When a live connector is pulled off, its copper pin draws an arc of up to 200 A at 14.4 kV inside the bushing. This part rides ahead of the pin's metal, fills the bore as the metal leaves, and helps to put the arc out. On closing it enters first and guides the pin.

Its zero is the pin's flat end, 12.7 mm across; the bushing's bore takes nothing larger. The part must reach 45 to 55 mm beyond. A glass-fibre rod, 6 mm across, stands 43.5 mm out of the pin on its axis, with 2.5 mm cross holes at 6 and 34 mm. A missed thrust can push the tip with 890 N. 200,000 a year.

An arc beside a gas-forming plastic is cooled by what it burns off, so the material is a filled, gas-evolving acetal. It is injection moulded straight over the rod. The melt fills the two cross holes and forms pegs that key it on, with no glue in the arc's path.

The body is 12.7 mm across, flush with the pin, so the fingers slide over the joint without a step. The tool parts along the axis, which allows a true cylinder with no draft. The wall round the rod is 3.35 mm.

It is 47 mm long, with 3.5 mm covering the rod's end. Over the last 8 mm the nose curves in to about 9 mm across, to find the bore. A missed thrust goes through the ring-shaped face against the pin: 890 / 98 = 9 MPa.

The part in build123d (millimetres):

```python
"""Arc follower. Its axis is Y: the pin's flat end, the brief's zero, lies at y = 104, and the tip points to +y."""

from build123d import *

PROBE_R = 6.35
PROBE_Y = 104
TIP_Y = 151
CORE_D = 6
CORE_IN = 12
CORE_COVER = 3.5
PIN_Y = 98
CORE_HOLE, PEG_YS = 2.5, (110, 138)  # the rod's hole at PIN_Y lies inside the copper pin and takes a small cross pin; the follower keys into the other two
NOSE_L, NOSE_R = 8, 4.5


def spun(axis, *rows):
    """A half section turned about X or Y. Rows are (along, radius), or (along, radius, corner radius)."""
    corners = [Vector(row[0], row[1]) if axis == Axis.X else Vector(row[1], row[0]) for row in rows]
    with BuildPart() as body:
        with BuildSketch() as half:
            Polygon(*corners, align=None)
            for corner, row in zip(corners, rows):
                if len(row) == 3:
                    fillet(half.vertices().sort_by_distance(corner)[0], row[2])
        revolve(axis=axis)
    return body.part


def make_follower_core():
    with BuildPart() as core:
        with BuildSketch(Plane.ZX.offset(PROBE_Y - CORE_IN)):
            Circle(CORE_D / 2)
        extrude(amount=TIP_Y - CORE_COVER - PROBE_Y + CORE_IN)
        with Locations(*[(0, y) for y in (PIN_Y, *PEG_YS)]):
            Hole(CORE_HOLE / 2)
    return core.part


def follower_body(r):
    return spun(Axis.Y, (PROBE_Y, 0), (PROBE_Y, r), (TIP_Y - NOSE_L, r, 10), (TIP_Y - 0.2, NOSE_R, 2), (TIP_Y, 0))


with BuildPart() as follower:
    add(follower_body(PROBE_R))
    add(make_follower_core(), mode=Mode.SUBTRACT)

result = follower.part
```
